- Bottom panel of a palm-sized music box. It carries the movement and is its sounding board.
- Datum: the case's front left bottom corner; x right, y to the rear, in mm. The case is 64 x 51 outside.
- Front and rear walls: 3.6 thick, each with four notches 9.65 wide and 3.6 high along the bottom, 13.3 apart, centred on x = 32.
- Side walls: 3.6 thick, each with four notches 5.25 wide and 3.6 high, 11 apart, centred on y = 25.5.
- Movement: stands on top, with M2.5 threads 5 deep at (16.7, 39.8), (16.7, 12.8) and (55.2, 18.3). Its screws are countersunk M2.5 x 8 with 5.6 heads, and mustn't scratch a table.
- Load: a 5 N push on the crank, up or down, pulls no screw with more than 10 N.
- 100,000 a year, used indoors.

The notches are 3.6 mm high, so I use 3.6 mm plywood, which is also light and stiff enough to sound. A laser cuts the outline square through.

The body fills the 56.8 x 43.8 mm between the walls. Four tabs on each edge run through the notches and end flush outside. They are 9.4 mm wide on the long edges and 5 mm on the short ones, which leaves 0.25 mm in each notch for glue.

The three screw holes are drilled 2.9 mm, so the M2.5 screws find their threads despite small errors. They are countersunk from below to 6 mm. A 5.6 mm head then sits 0.2 mm under the surface and can't touch the table. The screw reaches 4.6 mm into the movement, short of the 5 mm available. A pull of 10 N on such a head is little for the wood.

The model, in FreeCAD:

```python
"""Floor."""

import FreeCAD as App
import Part
from FreeCAD import Vector

PLY = 3.6  # sold with black faces
LENGTH = 64
DEPTH = 51
TABS = 4
LONG_TAB_W, LONG_TAB_PITCH = 9.4, 13.3
SHORT_TAB_W, SHORT_TAB_PITCH = 5, 11
MOVEMENT_AT = Vector(43.2, 26.3, PLY)
SHOULDER_AT = (12, -2.5)
MOUNTS = [(-26.5, 13.5), (-26.5, -13.5), (SHOULDER_AT[0], -8)]
MOUNT_HOLE_D = 2.9
COUNTERSINK_D = 6


def under_mounts():
    """The screws' places on the floor's underside."""
    return [Vector(MOVEMENT_AT.x + x, MOVEMENT_AT.y + y, 0) for x, y in MOUNTS]


floor = Part.makeBox(LENGTH - 2 * PLY, DEPTH - 2 * PLY, PLY, Vector(PLY, PLY, 0))

tabs = []
for i in range(TABS):
    step = i - (TABS - 1) / 2
    x = LENGTH / 2 + step * LONG_TAB_PITCH - LONG_TAB_W / 2
    y = DEPTH / 2 + step * SHORT_TAB_PITCH - SHORT_TAB_W / 2
    tabs.append(Part.makeBox(LONG_TAB_W, DEPTH, PLY, Vector(x, 0, 0)))
    tabs.append(Part.makeBox(LENGTH, SHORT_TAB_W, PLY, Vector(0, y, 0)))
floor = floor.multiFuse(tabs).removeSplitter()

for place in under_mounts():
    hole = Part.makeCylinder(MOUNT_HOLE_D / 2, PLY, place)
    # 90 degree countersink, as deep as its radius
    countersink = Part.makeCone(COUNTERSINK_D / 2, 0, COUNTERSINK_D / 2, place)
    floor = floor.cut(hole.fuse(countersink))

result = floor
Part.show(result)
```
